Behind each station of a wet bench a closed shaft leads air from slots in the deck down to slots in the wall behind. This part closes the shaft at its left or right.

Datum: the shaft's middle plane, the wall's front face, and the floor.
- Deck slots reach 174 mm to either side; the deck's underside is at z 905.
- Wall slots reach from z 670 to 840.
- The shaft's floor is a PP plate 348 wide, from z 660 to 670.
- The shaft's front plate has its inner face 60 mm ahead of the wall.
- On one side a junction box begins 200 mm from the middle.
- On the other side a ledge under the deck, from z 875 to 905, begins 187 mm from the middle at the nearest.
- 500 m³/h of acid mist, at up to 600 Pa of suction.
- Three shafts in a bench, so 72 pieces a year.

Left and right differ only in where they stand, so a plain rectangle of PP, 60 × 245 × 10 mm, serves on both sides.

It stands with its inner face 174 mm from the middle, flush with the ends of the deck slots, so no ledge catches the air. The outer face is at 184, which leaves 16 mm to the junction box, and 3 mm to the ledge on the other side.

The height runs from z 660 to the deck at 905. The plate thus covers the end of the shaft's floor, and the two are welded along that corner. Its upper edge meets the deck and closes the shaft there.

With 60 mm from wall to front the shaft passes 500 m³/h at 6.7 m/s. Over so short a span 600 Pa hardly loads the plate. It is cut on the panel saw.

The part in FreeCAD (millimetres):

```python
"""Shaft side.

x is from the plate's own middle, y from the wall's front face, and z from the top of the shaft's floor, which is the brief's z 670.
"""

import FreeCAD as App
import Part
from FreeCAD import Vector

DECK = 925
DECK_T = 20
DECK_UNDER = DECK - DECK_T
WALL_SLOT = (170, 30)
PLENUM_T = 10
DUCT_Z = 755
SHAFT_L = 60
SHAFT_Z = DUCT_Z - WALL_SLOT[0] / 2


def span(size):
    return (-size / 2, size / 2)


def block(x, y, z):
    """A box between the limits in x, y and z."""
    return Part.makeBox(x[1] - x[0], y[1] - y[0], z[1] - z[0], Vector(x[0], y[0], z[0]))


x = span(PLENUM_T)
y = (-SHAFT_L, 0)
z = (-PLENUM_T, DECK_UNDER - SHAFT_Z)

result = block(x, y, z)
Part.show(result)
```
